Job: the front half of a through rod in an air cylinder. It carries the piston, and the rear rod screws on to it to clamp the piston. 5,000 a year.

Datum: the shoulder that meets the piston, z outward.
- Piston: two aluminium discs, bore 8 mm, from z = 0 to -9.
- Rear rod: begins at z = -9 with a plain 8 mm seat 3 mm deep, then M8 x 1 to 17.5 mm deep.
- Bush bore 12.02 mm; a rod seal with a wiper runs on the same surface.
- The cap's outer face is at z = 78 with the rod home and z = 18 with it out. The piston's end buffers let the rod go up to 0.7 mm further at the hardest stop. The bush's middle is 11.3 mm further in.
- Outer end: M10 x 1.25, 19 mm long including thread runout, with a grip for a 10 mm spanner that never enters the wiper.

Loads: 4 kN at the end stops, and 5 kg carried sideways at the tip. The piston joint is tightened to 10 N m. Damp air is possible.

Seal and bush need a hard, smooth, rust-resistant surface, so the rod is 420 stainless, turned from bright bar, induction hardened to about 50 HRC along the running surface, and then ground to 11.97 mm. That leaves 0.05 mm in the bush.

The running length is 84 mm. At home its shoulder stands 6 mm outside the cap, so the 5 mm long spanner flats stay 1 mm clear of it, and 0.3 mm when the buffer gives. The shoulder's slim chamfer lets the seal ride over.

With the rod out, the tip overhangs the bush by 96 mm: 49 N × 96 mm = 4.7 N m, or 28 MPa. The 8.2 mm relief behind the end thread sees 4,000 / 53 = 76 MPa from the stop.

At the inner end a 7.97 mm pilot, 11.5 mm long, centres both discs and runs 2.5 mm into the rear rod, keeping the two in line. The M8 x 1 stud behind it ends 2 mm short of the tapped depth. 10 N m gives 6.2 kN, or 188 MPa in its 6.5 mm relief. A centre hole in the tip supports turning.

The part in build123d (millimetres):

```python
"""Front rod."""

from math import radians, tan
from build123d import *

STROKE = 60
ROD_D = 12
EDGE = 0.2  # broken edge at the shoulder that meets the piston
BARREL_L = 76
CAP_T = 14.5
PILOT_D = 8
HUB_H = 4.5
ROD_GROUND_D = ROD_D - 0.03  # f7, as the bushes ask
ROD_HOME = 6  # shoulder beyond the cap, rod home
ROD_L = BARREL_L / 2 + CAP_T + ROD_HOME + STROKE / 2 - HUB_H
END_D = 10  # M10 x 1.25 rod end, ISO 21287
END_L = 19
END_CHAMFER = 1.1
END_RELIEF_D = 8.2
END_RELIEF_W = 2  # its floor; the thread starts with a 45 degree flank
SHOULDER_CHAMFER = (0.35, 0.6)  # across and along, for the rod seal to ride over
FLATS = 10  # for a 10 mm spanner
FLATS_L = 5  # they stay out of the wiper when the buffer gives
ROD_PILOT_D = PILOT_D - 0.03  # M8 x 1 joint between the rods
JOINT_SEAT_L = 3  # the pilot runs on into the rear rod, and keeps the two in line
ROD_PILOT_L = 2 * HUB_H + JOINT_SEAT_L - 0.5
STUD_D = 8
STUD_RELIEF_D = 6.5
STUD_RELIEF_W = 2
STUD_CHAMFER = 0.8
STUD_END = ROD_PILOT_L + 13
CENTRE_D = 3  # in the stud's tip; this and the rear rod's mouth take the lathe's centre
CENTRE_ANGLE = 60


def half_section(*points):
    """A closed outline of (diameter, z) points, to be revolved about z; a third number rounds that corner."""
    with BuildSketch(Plane.XZ) as section:
        with BuildLine():
            Polyline(*[(d / 2, z) for d, z, *_ in points], close=True)
        make_face()
        for d, z, radius in (point for point in points if len(point) == 3):
            fillet(section.vertices().sort_by_distance((d / 2, z))[0], radius)
    return section.sketch


def centre_hole(d, z=0):
    """Half section of a lathe centre's cone, from z along +z."""
    return half_section((0, z), (d, z), (0, z + d / 2 / tan(radians(CENTRE_ANGLE / 2))))


def rod_section():
    """What both rods share: the running surface, the relief and the threaded end."""
    across, along = SHOULDER_CHAMFER
    tip = ROD_L + END_L
    return half_section((0, 0), (ROD_GROUND_D - 2 * EDGE, 0), (ROD_GROUND_D, EDGE), (ROD_GROUND_D, ROD_L - along), (ROD_GROUND_D - 2 * across, ROD_L),
                        (END_RELIEF_D, ROD_L), (END_RELIEF_D, ROD_L + END_RELIEF_W), (END_D, ROD_L + END_RELIEF_W + (END_D - END_RELIEF_D) / 2),
                        (END_D, tip - END_CHAMFER), (END_D - 2 * END_CHAMFER, tip), (0, tip))


def spanner_flats():
    with BuildSketch(Plane.XY.offset(ROD_L - FLATS_L)) as flats:
        with GridLocations(FLATS + ROD_D, 0, 2, 1):
            Rectangle(ROD_D, ROD_D)
    return flats.sketch


relief_end = -ROD_PILOT_L - STUD_RELIEF_W
with BuildPart() as rod:
    revolve(rod_section(), Axis.Z)
    extrude(spanner_flats(), FLATS_L, mode=Mode.SUBTRACT)
    # Pilot for the piston discs, and the stud that the rear rod screws on to
    revolve(half_section((0, 0), (ROD_PILOT_D, 0), (ROD_PILOT_D, -ROD_PILOT_L), (STUD_RELIEF_D, -ROD_PILOT_L), (STUD_RELIEF_D, relief_end),
                         (STUD_D, relief_end - (STUD_D - STUD_RELIEF_D) / 2), (STUD_D, STUD_CHAMFER - STUD_END), (STUD_D - 2 * STUD_CHAMFER, -STUD_END), (0, -STUD_END)), Axis.Z)
    revolve(centre_hole(CENTRE_D, -STUD_END), Axis.Z, mode=Mode.SUBTRACT)

result = rod.part
```
